This part carries the gearmotor that swings a robot's arm. Positions are (forward, up) in mm from the arm's pivot.

- Motor shaft, 8 mm: (25.6, −55.9). The motor is fixed from the far side by four M4 screws, at 11.6 and 39.6 forward, −44.9 and −84.9 up.
- Idler gear, 38 mm across: (33.4, −30.1), on an M5 screw. It turns 0.3 mm from the face opposite the motor.
- Support posts, 6-32: (80, −28) and (82, −60).
- Position switch, 6-32: (60, −22) and (60, −54).
- Stop pin for the folded arm, 6-32: (78.3, 4.7). It takes 250 N if the motor stalls against it.
- The arm swings up through this part's plane. Folded, its underside is a line 16 below the pivot that rises forward at 20.5°.
- The motor stalls at 6.9 N m.
- One a year.

The idler sweeps over the nearest motor screw with only 0.3 mm to spare, so the heads must lie flush. A 90° countersink 9 mm wide goes 2.3 mm deep. 4 mm plate leaves 1.7 mm under it, where 2 mm sheet would be cut right through.

One plate holds motor, idler, posts, switch and stop, so the distance from motor to idler is set within a single piece. It is laser-cut from 6061-T6 with all its holes, and the motor's four screw holes are then countersunk on a drill press. For one plate a year a jig would not pay.

The upper edge steps down toward the pivot and keeps about 2 mm under the folded arm where they come closest. A tongue runs up at the front to hold the stop pin. The shaft's hole is 10 mm, so the shaft runs clear and the motor's own bearings locate it.

CAD program (FreeCAD, mm):

```python
"""Arm motor plate.

X points forward and Y up, with the arm's pivot at (16, 338). The motor lies on the face at Z = 0, and the idler turns over the face at Z = 4.
"""

import math
import FreeCAD as App
import Part
from FreeCAD import Vector

CHANNEL = 32
HALF = CHANNEL / 2
PITCH = 16
SMALL_HOLE = 3.7
SHAFT_BORE = 8
MODULE = 0.8
PLATE = 4
PIVOT_D = 5
ROOT_X = 16
ROOT_Z = 338
ARM_ANGLE = 20.5
ARM_MODULE = 1
ARM_TEETH = 54
IDLER_TEETH = 36
PINION_TEETH = 18
IDLER_ANGLE = -42
PINION_ANGLE = -107
STANDOFFS = ((96, 310), (98, 278))
WORM_HOLES, SUNK_HOLE = [(x, y) for x in (-11, 29) for y in (-14, 14)], (4.4, 9)
REST_REACH = 75
REST_D = 14
HOME_REED = (76, 300)


def upward(angle):
    """The direction in the XZ plane that rises by this angle from +X."""
    return Vector(math.cos(math.radians(angle)), 0, math.sin(math.radians(angle)))


def centres(teeth, other, module=MODULE):
    return module * (teeth + other) / 2


ROOT = Vector(ROOT_X, 0, ROOT_Z)
ARM_IDLER = ROOT + upward(IDLER_ANGLE) * centres(ARM_TEETH, IDLER_TEETH, ARM_MODULE)
ARM_PINION = ARM_IDLER + upward(PINION_ANGLE) * centres(IDLER_TEETH, PINION_TEETH, ARM_MODULE)
ARM_REST = ROOT + upward(ARM_ANGLE) * REST_REACH - upward(ARM_ANGLE + 90) * (HALF + REST_D / 2)


def discs(diameter, points):
    return [Part.makeCylinder(diameter / 2, PLATE, Vector(x, y, 0)) for x, y in points]


def outline(points, radius=0):
    wire = Part.makePolygon([Vector(x, y, 0) for x, y in [*points, points[0]]])
    solid = Part.Face(wire).extrude(Vector(0, 0, PLATE))
    if radius:
        solid = solid.makeFillet(radius, [e for e in solid.Edges if e.BoundBox.ZLength > PLATE / 2])
    return solid


WORM_PLACE = App.Placement(Vector(ARM_PINION.x, ARM_PINION.z, 0), App.Rotation(Vector(0, 0, 1), -90))
HOME_REED_HOLES = [(HOME_REED[0], HOME_REED[1] + s * PITCH) for s in (-1, 1)]

part = outline([(19, 245), (63, 245), (72, 268), (105, 268), (105, 352), (86, 345), (86, 324), (42, 318), (19, 301)], 4)
holes = discs(PIVOT_D + 0.3, [(ARM_IDLER.x, ARM_IDLER.z)])
holes += discs(SHAFT_BORE + 2, [(ARM_PINION.x, ARM_PINION.z)])
holes += discs(SMALL_HOLE, [*STANDOFFS, *HOME_REED_HOLES, (ARM_REST.x, ARM_REST.z)])

sink = (SUNK_HOLE[1] - SUNK_HOLE[0]) / 2
for x, y in WORM_HOLES:
    p = WORM_PLACE.multVec(Vector(x, y, 0))
    holes += discs(SUNK_HOLE[0], [(p.x, p.y)])
    holes.append(Part.makeCone(SUNK_HOLE[0] / 2, SUNK_HOLE[1] / 2, sink, p + Vector(0, 0, PLATE - sink)))

result = part.cut(holes)
Part.show(result)
```
